While a wooden butter churn is worked, its round mouth must be covered, and cream carried up by the plunger must run back in. Taking the mouth's rim as height zero, the tub's bore there has a radius of 59.8 mm and widens downward at 5°; its outside radius is 71.8 mm. A 21 mm wooden rod slides and turns on the axis, wet, and pushes sideways with a few newtons. At its lowest the rod's end stands 204 mm up, and the hand needs 150 mm of it free. The plunger's disc comes up from below, so nothing may hang lower than 70 mm. The cover is lifted off by hand for every batch and scalded at 90 °C. Make it for 1,000 churns a year, with no metal.

Only its weight holds the lid, so it is beech rather than a lighter wood, about 250 g. A routed round is turned in two chuckings; the step under it serves as the second grip.

That step is straight, 114 mm across and 12 mm deep, so a sideways push of the rod meets a square face and not a ramp. It has 2.8 mm of play all round, and the wet beech can swell 5% before it binds. The price is a lid that can shift by that much. Below the step, a 6 mm lead-in narrows to 108 mm and finds the mouth.

The top is a dish that falls 27 mm from the rim to a 23.5 mm hole. Cream drains, and air passes, through the 1.25 mm gap round the rod. The rim is 172 mm across and overhangs the tub by 14 mm for the fingers. It rises only 19 mm, which leaves 185 mm of rod.

CAD program (CadQuery, mm):

```python
"""Lid."""

import math

import cadquery as cq

LID_R, LID_SEAT_R = 86, 81
LID_H, LID_EDGE_H = 19, 17
LAND_R, DISH_R = 81, 76  # the flat of the rim
DISH_CURVE = 150
SEAT_EDGE_R, DISH_EDGE_R = 2, 6  # the lower edge is rounded, and the dish blends into the rim
DISH_DEPTH = 27
LID_HOLE = 23.5  # the rod stays free when wet, and air and splashed cream pass it
STEP_R, STEP_H = 57, 12  # straight, so that the rod can't lever it out; free in the mouth until it has swollen 5%
STEP_TIP_R, LID_DEPTH = 54, 18  # the lead-in under the step


def lid_section():
    hole = LID_HOLE / 2
    run = DISH_R - hole
    chord = math.hypot(run, DISH_DEPTH)
    sag = DISH_CURVE - math.sqrt(DISH_CURVE**2 - (chord / 2) ** 2)
    dish_middle = ((DISH_R + hole) / 2 + sag * DISH_DEPTH / chord, LID_H - DISH_DEPTH / 2 - sag * run / chord)
    outline = (
        cq.Workplane("XY")
        .polyline([(hole, LID_H - DISH_DEPTH), (hole, -LID_DEPTH), (STEP_TIP_R, -LID_DEPTH), (STEP_R, -STEP_H),
                   (STEP_R, 0), (LID_SEAT_R, 0), (LID_R, LID_EDGE_H), (LAND_R, LID_H), (DISH_R, LID_H)])
        .threePointArc(dish_middle, (hole, LID_H - DISH_DEPTH))  # the dish drains to the hole
        .wire()
        .val()
    )
    return (
        cq.Sketch()
        .face(outline)
        .vertices(cq.selectors.NearestToPointSelector((LID_SEAT_R, 0, 0)))
        .fillet(SEAT_EDGE_R)
        .reset()
        .vertices(cq.selectors.NearestToPointSelector((DISH_R, LID_H, 0)))
        .fillet(DISH_EDGE_R)
        .reset()
    )


lid = cq.Workplane("XZ").placeSketch(lid_section()).revolve(360, (0, 0, 0), (0, 1, 0))

result = lid
```
